- Rear half of the top rail that clamps a clear film and hangs it on two poles.
- Datum: the film's middle plane (y = 0, positive to the rear) and the rail's lower edge (z = 0).
- Film: 0.4 mm thick, 1,219 mm wide. A sponge strip on the front half presses it backward between z = 2 and 7 with about 180 N in all.
- Front half: swings on this part about (−0.2, 17.2) with a knuckle of 5.5 mm bore. Its tail ends in a nose of 0.4 mm radius at (6.5, 17.8), which must be caught when shut and released by hand with a coin.
- Two pole hooks, 1,040 mm apart: upright tongues 16 mm long and 2.4 mm thick, centred on y = 2.6, reaching up to z = 6.
- End plugs: 3.1 mm pegs with 3.5 mm barbs, on the hinge axis.
- Pull on the film: up to 120 N.
- Visible, indoors. 10,000 a year.

Every feature runs the full length, so one aluminium 6063 extrusion does it all, sawn to 1,224 mm and anodised.

The front face is the anvil behind the film. Behind it a groove 2.8 mm wide and 6 mm deep drops over the hooks' tongues with 0.4 mm of play. A neck rises to a hinge tube of 5.2 mm outside and 3 mm bore, which also grips the end plugs' barbs.

The catch needs spring, and separate clips would have to be fitted along 1.2 m. Instead a leaf 0.9 mm thick rises from the lower edge at the back. Starting that low gives it about 16 mm to bend over. It ends in a nose that overlaps the tail's by 0.6 mm, with a gentle 22° ramp for closing and a steep 55° face for holding. I estimate 130 MPa as it snaps, since groove and neck give with it. That is to be tested.

The part in OpenSCAD (millimetres):

```openscad
/* Rail back: hinge tube, neck, the anvil behind the film, the groove that takes
   the hooks, and a thin leaf that rises from the lower edge and ends in the catch. */

$fn = 96;

TIP_R = 0.5;  // usual corner radius of the extrusions
FILM_T = 0.4;
RAIL_L = 1224;
RAIL_H = 21;
RAIL_FRONT = -4;
RAIL_BACK = 8;
RAIL_WALL = 1;
HINGE_D = 5.2;
HINGE_BORE = 3;
HINGE_PLAY = 0.15;
NECK_Y = -1.2;
GROOVE_W = 2.8;
GROOVE_H = 6;
GRIP = 7;
HEEL_R = 1;
// the snap and its ramps in and out; leaf, groove and neck spring as one, at 130 MPa
LEAF_T = 0.9;
BARB = 0.6;
NOSE_R = 0.4;
LEAD_IN = 22;
HOLD = 55;
KNUCKLE_R = HINGE_D / 2 + HINGE_PLAY + RAIL_WALL;
KNUCKLE = [RAIL_FRONT + KNUCKLE_R, RAIL_H - KNUCKLE_R];
HINGE = KNUCKLE + [0.8 * HINGE_PLAY, -0.6 * HINGE_PLAY];  // strip and catch take up the play
LEAF_Y = RAIL_BACK - LEAF_T;
JAW_NOSE = [LEAF_Y - 0.2 - NOSE_R, HINGE.y + 0.6];  // middles of the two round noses
LEAF_NOSE = JAW_NOSE + [2 * NOSE_R - BARB,
    ((2 * NOSE_R - BARB) * cos(HOLD) - 2 * NOSE_R) / sin(HOLD)];  // the jaw's nose lies on the catch
GROOVE_Y = FILM_T / 2 + RAIL_WALL + GROOVE_W / 2;

function polar(r, angle) = r * [cos(angle), sin(angle)];
function unit(v) = v / norm(v);

// Points of the arc that rounds corner b = [y, z, radius] between its neighbours a and c
function round_corner(a, b, c) =
    b[2] == 0 ? [[b.x, b.y]] :
    let (
        r = b[2],
        p = [b.x, b.y],
        u = unit([a.x, a.y] - p),
        v = unit([c.x, c.y] - p),
        half = acos(u * v) / 2,
        middle = p + unit(u + v) * r / sin(half),
        first = p + u * r / tan(half) - middle,
        start = atan2(first.y, first.x),
        turn = sign(cross(v, u)) * (180 - 2 * half),
        steps = ceil($fn * abs(turn) / 360)
    )
    [for (i = [0 : steps]) middle + polar(r, start + turn * i / steps)];

module rounded_polygon(corners) {
    n = len(corners);
    polygon([
        for (i = [0 : n - 1])
            each round_corner(corners[(i + n - 1) % n], corners[i], corners[(i + 1) % n])
    ]);
}

// Fillet between the hinge tube and one face of the neck; side is -1 in front, 1 behind
module joint(y, side) {
    fillet_y = y + side * NOSE_R;
    middle = [fillet_y, HINGE.y - sqrt(pow(HINGE_D / 2 + NOSE_R, 2) - pow(fillet_y - HINGE.x, 2))];
    difference() {
        polygon([middle, HINGE, [NECK_Y + RAIL_WALL / 2, middle.y]]);
        translate(middle) circle(r = NOSE_R);
    }
}

module profile() {
    face = FILM_T / 2;
    wall = RAIL_WALL;
    roof = GROOVE_H + RAIL_WALL;
    knee = GRIP + 1.5;
    front = GROOVE_Y - GROOVE_W / 2;
    rear = GROOVE_Y + GROOVE_W / 2;
    over = LEAF_NOSE + polar(NOSE_R, 180 - HOLD);
    under = LEAF_NOSE + polar(NOSE_R, 180 + LEAD_IN);

    // corners [y, z, radius] up to the catch, round the catch, and from the catch on
    outside = [
        [face, 0, NOSE_R], [front, 0, NOSE_R], [front, GROOVE_H, TIP_R], [rear, GROOVE_H, TIP_R],
        [rear, 0, HEEL_R], [RAIL_BACK, 0, HEEL_R],
        [RAIL_BACK, over.y + (RAIL_BACK - over.x) / tan(HOLD), NOSE_R],
    ];
    nose_steps = ceil($fn * (HOLD + LEAD_IN) / 360);
    nose = [
        for (i = [0 : nose_steps])
            let (p = LEAF_NOSE + polar(NOSE_R, 180 - HOLD + (HOLD + LEAD_IN) * i / nose_steps))
            [p.x, p.y, 0]
    ];
    inside = [
        [LEAF_Y, under.y - (LEAF_Y - under.x) / tan(LEAD_IN), 2], [LEAF_Y, wall, 0.9],
        [rear + wall, wall, 0.9], [rear + wall, roof, 1], [front, roof, TIP_R], [front, knee, 1],
        [NECK_Y + wall, knee + 2, 1], [NECK_Y + wall, HINGE.y, 0], [NECK_Y, HINGE.y, 0],
        [NECK_Y, knee + 1.6, 1], [face, knee - 0.4, 1],
    ];

    difference() {
        union() {
            rounded_polygon(concat(outside, nose, inside));

            // hinge tube, rounded into the neck
            translate(HINGE) circle(d = HINGE_D);
            joint(NECK_Y, -1);
            joint(NECK_Y + wall, 1);
        }
        translate(HINGE) circle(d = HINGE_BORE);
    }
}

module rail_back() {
    translate([-RAIL_L / 2, 0, 0])
        rotate([90, 0, 90])
            linear_extrude(height = RAIL_L)
                profile();
}

rail_back();
```
